In a prosthetic hand a flat cam swings the thumb. It is carried along by friction only, so that it slips when the thumb is blocked. This part clamps the cam to the carriage that moves it.

Stack, upward from the cam's underside:
- the cam, blackened steel, 3 mm thick, with a slot 3.3 mm wide in a tail 6.8 mm wide; it slides up to 16.6 mm along this part;
- the carriage's arm, 2 mm thick, with a reamed hole of 3.2 mm;
- a spring, 3.4 mm inside, which gives 42 N when it is 8 mm long;
- a washer, 2.2 × 5 mm, and an M2 screw, which pull this part upward.

The cam should slip at 8 to 13 N on greased faces. Nothing may reach past the tail's edges. Number: 20 a year.

The shoe is a headed stem: the head lies under the cam, and the spring pulls the stem up through slot and arm. The cam is then gripped on two faces. With greased friction of 0.10 to 0.15, 2 × 42 N gives 8.4 to 12.6 N, as asked.

The head is 6.4 mm across and 1 mm thick. It stays within the 6.8 mm tail and bears about 1.5 mm wide on each side of the slot.

The stem is 3.16 mm, a running fit in the arm's hole, so it guides the shoe and also fits inside the spring. Its length sets the force: 3 + 2 + 8 = 13 mm. The washer comes to rest on the stem's end with the spring at 8 mm, so nobody has to adjust it. An M2 thread in the end takes the screw. A plain round head would give no hold while that screw is tightened: friction under it resists 42 N × 0.15 × 2.4 mm = 15 N mm, and an M2 screw takes about 200 N mm, so the shoe would spin. The head therefore has a screwdriver slot sawn across its underside, 0.6 mm wide and 0.5 mm deep, which leaves the face that slides on the cam whole.

Phosphor bronze slides on steel without seizing. The shoe is turned in one chucking, which keeps head and stem square.

The part in build123d (millimetres):

```python
"""Drag shoe."""

from build123d import *

RUN = 0.04
CAM_T = 3
SHOE_D = 3.2
SHOE_FLANGE = (6.4, 1)
SHOE_SLOT = (0.6, 0.5)  # width and depth: a screwdriver holds the shoe while its screw is tightened
ARM_T = 2
DRAG_SPRING_L = 8


def bore(start, way, d, depth):
    return Solid.make_cylinder(d / 2, depth, Plane(start, z_dir=way))


def turned(*outline):
    """A round piece about z, from the corners (r, z) of half its section."""
    with BuildPart() as piece:
        with BuildSketch(Plane.XZ):
            with BuildLine():
                Polyline(*outline, close=True)
            make_face()
        revolve(axis=Axis.Z)
    return piece.part


def hole(at, along, d, depth, **more):
    """One hole of a drilling jig: d as drawn; tap, ream or sunk (a countersink's diameter) if it is more than drilled; point if the drill's point is drawn."""
    return dict(at=tuple(at), along=tuple(along), d=d, depth=depth, **more)


def drilled(holes):
    cuts = [bore(h["at"], h["along"], h["d"], h["depth"]) for h in holes]
    cuts += [Solid.make_cone(h["d"] / 2, 0, 0.3 * h["d"], Plane(h["at"], z_dir=h["along"]).offset(h["depth"])) for h in holes if "point" in h]
    return cuts + [Solid.make_cone(h["sunk"] / 2 + 1, 0.1, h["sunk"] / 2 + 0.9, Plane(h["at"], z_dir=h["along"]).offset(-1)) for h in holes if "sunk" in h]


DOWN = (0, 0, -1)


def shaft_outline(start, *steps, lead=0.25):
    """Half the section of a shaft: steps are (diameter, where it ends), with a lead-in at both ends."""
    corners, z = [], start
    for d, end in steps:
        corners += [(d / 2, z), (d / 2, end)]
        z = end
    (r0, _), (r1, _) = corners[0], corners[-1]
    return [(0, start), (r0 - lead, start), (r0, start + lead), *corners[1:-1], (r1, z - lead), (r1 - lead, z), (0, z)]


SHOE_L = CAM_T + ARM_T + DRAG_SPRING_L
SHOE_SECTION = shaft_outline(-SHOE_FLANGE[1], (SHOE_FLANGE[0], 0), (SHOE_D - RUN, SHOE_L), lead=0.2)
SHOE_JIG = [hole((0, 0, SHOE_L), DOWN, 2, 4.5, tap=True)]

with BuildPart() as shoe:
    add(turned(*SHOE_SECTION))
    add(drilled(SHOE_JIG), mode=Mode.SUBTRACT)
    with Locations((0, 0, -SHOE_FLANGE[1])):
        Box(SHOE_SLOT[0], SHOE_FLANGE[0] + 1, 2 * SHOE_SLOT[1], mode=Mode.SUBTRACT)

result = shoe.part
```
